The driver of a stand-on sweeper steadies himself on the left flank, and needs something there that a gloved hand can close over: 30 to 40 mm wide, at least 35 mm high, and long enough for the hand to shift. It sits on the rolled top edge of a formed ASA panel, which is backed with steel from inside. From a datum on the ground under the rear axle's middle, this edge is 1,072 mm high at 110 mm behind the axle, 1,022 at 170, 976 at 235 and 948 at 290. These heights hold 350 mm left of centre; toward the centre the surface rises by about 12 mm in 50, measured square to the slope. Keep the part between 314 and 365 mm left of centre, and centre it about 200 mm behind the axle. He leans on it with 200 N, outdoors, in all weathers. Two hundred are made a year.

The seat is the difficult part: the panel's edge falls steeply, flattens toward the rear and tilts sideways. Printing copies that surface directly into the underside, with 0.15 mm left for glue, and needs no tool. ASA suits the weather and bonds to the ASA panel.

The pad is 175 mm long and 34 mm wide, and lies at 39°, the slope of the edge's front part. As a whole the edge falls at about 35°, so the pad stands a little lower toward the rear. At its middle it stands roughly 40 mm above the panel, so a glove closes over it and can move along. The upper ends are rounded by 36 mm, and the outer edge by 8 mm.

Where the panel rolls away outboard, the underside follows it down to the pad's outer side. Flat facets there would leave an open slit along the outer edge, up to about 4 mm high, which would take in water and grit. The panel has only begun to roll at that point, so the pad ends in a sturdy edge of about 60° and not in a thin lip. Enough glue goes on to squeeze out all round, which seals the joint.

The driver's 200 N spread over about 170 × 34 mm press the joint with only 0.035 MPa. Steadying himself, he also loads the pad sideways: 200 N at its top, 40 mm up, make 8 N m, and pull at the joint's edge with 8,000 / (170 × 34² / 6) = 0.24 MPa. A structural acrylic glue holds several MPa on ASA, so it needs no screws.

It prints lying on its flat inner side. The rounded outer edge then faces up, and the inner edge lies on the bed. The hand closes over that edge too, and would feel it if it were square, so it has a 45° chamfer of 3 mm along the top and round the upper ends, which prints without support.

CAD program (CadQuery, mm):

```python
"""Left arm pad, drawn about its own origin, which lies 202 behind the axle, 334 left of centre and 1004 above the ground.
x runs rearward down the 39 degree slope, y to the right, and z up, square to the slope."""

import math
import cadquery as cq

BOND = 0.1  # glue line behind bonded fittings
HALF_WIDTH, SIDE_LEAN = 392, 1.2  # the flank at ground level, and how it leans in
TUMBLE_Z, TUMBLE_R = 880, 1600  # above this the flank curves in
TAIL_X, TAIL_TAPER = 225, 11  # behind this the flanks draw in
OPENING_HALF = 315  # from the centre to the panel's inner edge
FLANK_EDGE = [(-740, 838), (-697, 860), (-465, 978), (-300, 1058), (-167, 1103), (-32, 1117), (50, 1104), (110, 1072), (170, 1022), (235, 976),
              (290, 948), (335, 890), (352, 815), (343, 580), (329, 283), (316, 155), (282, 96), (232, 68), (185, 45)]
FLANK_ROUND = [(0, 16), (5, 7), (14, 1), (30, -5)]  # the rolled edge: in from the outline, and under the flank
GRIP_AT, GRIP_SLOPE, GRIP_SIZE = (202, 1004), 39, (175, 84, 34)


def tan(degrees):
    return math.tan(math.radians(degrees))


def flank_y(z):
    over = max(z - TUMBLE_Z, 0)
    return HALF_WIDTH - z * tan(SIDE_LEAN) - over**2 / (2 * TUMBLE_R)


def skin(lines, corner):
    """The solid lofted through character lines. The first and last lines are flat; each closes round a corner (x, z)."""
    wires = []
    for line in lines:
        back = [line[-1], cq.Vector(corner[0], line[0].y, corner[1]), line[0]]
        spline = cq.Edge.makeSpline(line, parameters=list(range(len(line))))
        wires.append(cq.Wire.assembleEdges([spline, *(cq.Edge.makeLine(a, b) for a, b in zip(back, back[1:]))]))
    return cq.Solid.makeLoft(wires, True)


def tail_y(p):
    return HALF_WIDTH - p.z * tan(SIDE_LEAN) - (p.x - TAIL_X) * tan(TAIL_TAPER)


def flank_body():
    """The left flank, with its rolled edge."""
    edge = cq.Edge.makeSpline([cq.Vector(x, 0, z) for x, z in FLANK_EDGE])
    spots = [(edge.positionAt(k / 90), edge.tangentAt(k / 90).cross(cq.Vector(0, -1, 0))) for k in range(91)]
    lines = [[p - n * 12 - cq.Vector(0, OPENING_HALF - 15, 0) for p, n in spots]]
    for inset, under in FLANK_ROUND:
        inner = [p + n * inset for p, n in spots]
        lines.append([q - cq.Vector(0, min(flank_y(q.z), tail_y(q)) - under, 0) for q in inner])
    lines.append([p + n * 34 - cq.Vector(0, HALF_WIDTH + 15, 0) for p, n in spots])
    return cq.Workplane(obj=skin(lines, corner=(-740, 30)))


def make_left_arm_pad():
    long, high, wide = GRIP_SIZE
    flank = (
        flank_body()
        .translate((-GRIP_AT[0], OPENING_HALF + 2 + wide / 2, -GRIP_AT[1]))
        .rotate((0, 0, 0), (0, 1, 0), -GRIP_SLOPE)
        .translate((0, 0, 1.5 * BOND))
    )
    return (
        cq.Workplane("XZ", origin=(0, wide / 2, 0))
        .rect(long, high)
        .extrude(wide)
        .edges("|Y")
        .fillet(36)
        .faces("<Y")
        .edges()
        .fillet(8)
        .faces(">Y")
        .edges()
        .chamfer(3)  # for the hand; this side lies on the print bed
        .cut(flank)
    )


result = make_left_arm_pad()
```
